Two upright walls, 60 a year, form the sides of an indoor robot's steel chassis and pass the pivot load of its wheel rockers up to the deck. Lengths here run from the drive axle's line, heights from the floor. The deck's underside is at 195 mm and runs 380 mm each way; cross walls meet this wall at 182 and 366 mm each way, and a shelf at 142 mm joins it between the inner pair. A 32 mm shaft seat passes through it at 125 mm behind the axle, 62.5 mm high, and brings up to 1,000 N over bumps. Its 20 mm shaft runs through both walls, and the rocker's drive wheel and caster together load it along a line 64 mm outside this one. A gearbox, 60 mm across, passes through at the axle, 62.5 mm high, and moves up 13 mm and down 8 mm. Swivelling casters sweep under the wall's ends, beyond 216 mm each way, and their wheels rise to 138 mm. The floor must stay 30 mm clear.

Everything welded to this wall meets its face, its edge or a hole in it, so it is a flat plate: laser-cut S235, welded to the deck and cross walls. At 3 mm the seat's hole sees 1,000 / (32 × 3) = 10 MPa, and the shaft, which runs on to the other wall, takes most of the bending of 1,000 × 64 = 64,000 N mm, so thickness is set by welding and stiffness, not strength.

The outline is deep only where it has to be. Between the casters it reaches down to 35 mm above the floor. Beyond about 214 mm it steps up to 146 mm, which leaves 8 mm over a raised caster wheel, and it runs on to 372 mm to take the outer cross walls.

An arch, 92 mm wide and 110 mm high above the floor, lets the gearbox rise to 105.6 mm and still leaves 4 mm. It is open at the bottom, so the drive can swing down too. The seat's hole is 32.3 mm, a slip fit for welding. There is also a window of 84 × 54 mm ahead of the arch.

The model, in FreeCAD:

```python
"""Side wall, drawn flat: x runs back from the drive axle, y up from the floor."""

import FreeCAD as App
import Part
from FreeCAD import Vector

WHEEL_D = 125
AXLE_Z = WHEEL_D / 2
PIVOT_Y, PIVOT_Z = 125, AXLE_Z
SEAT_D = 32
WALL_T = 3
CLEARANCE = 35
DECK_Z = 195
WALL_Y = 372
WALL_STEP_Z = 146
BULKHEAD_Y = 182
ARCH_W = 92
ARCH_Z = 110


def round_corners(plate, radius):
    """Round the upright edges of a flat plate."""
    return plate.makeFillet(radius, [e for e in plate.Edges if e.BoundBox.ZLength > WALL_T / 2])


def polygon(points, radius):
    """A plate of the wall's thickness with rounded corners."""
    corners = [Vector(x, y, 0) for x, y in points]
    face = Part.Face(Part.makePolygon(corners + corners[:1]))
    return round_corners(face.extrude(Vector(0, 0, WALL_T)), radius)


def rounded_rectangle(x, y, width, height, radius):
    """A plate of the wall's thickness, centred on (x, y)."""
    box = Part.makeBox(width, height, WALL_T, Vector(x - width / 2, y - height / 2, 0))
    return round_corners(box, radius)


def both_sides(points):
    """An outline that is symmetric about y, from its right half."""
    return [*points, *[(-x, y) for x, y in reversed(points)]]


waist = BULKHEAD_Y + 14
wall = polygon(both_sides([(waist, CLEARANCE), (waist + 18, WALL_STEP_Z), (WALL_Y, WALL_STEP_Z), (WALL_Y, DECK_Z)]), 3)
# arch over the gearbox
wall = wall.cut(rounded_rectangle(0, CLEARANCE, ARCH_W, 2 * (ARCH_Z - CLEARANCE), 12))
wall = wall.cut(Part.makeCylinder(SEAT_D / 2 + 0.15, WALL_T, Vector(PIVOT_Y, PIVOT_Z, 0)))
wall = wall.cut(rounded_rectangle(-112, 82, 84, 54, 10))

result = wall
Part.show(result)
```
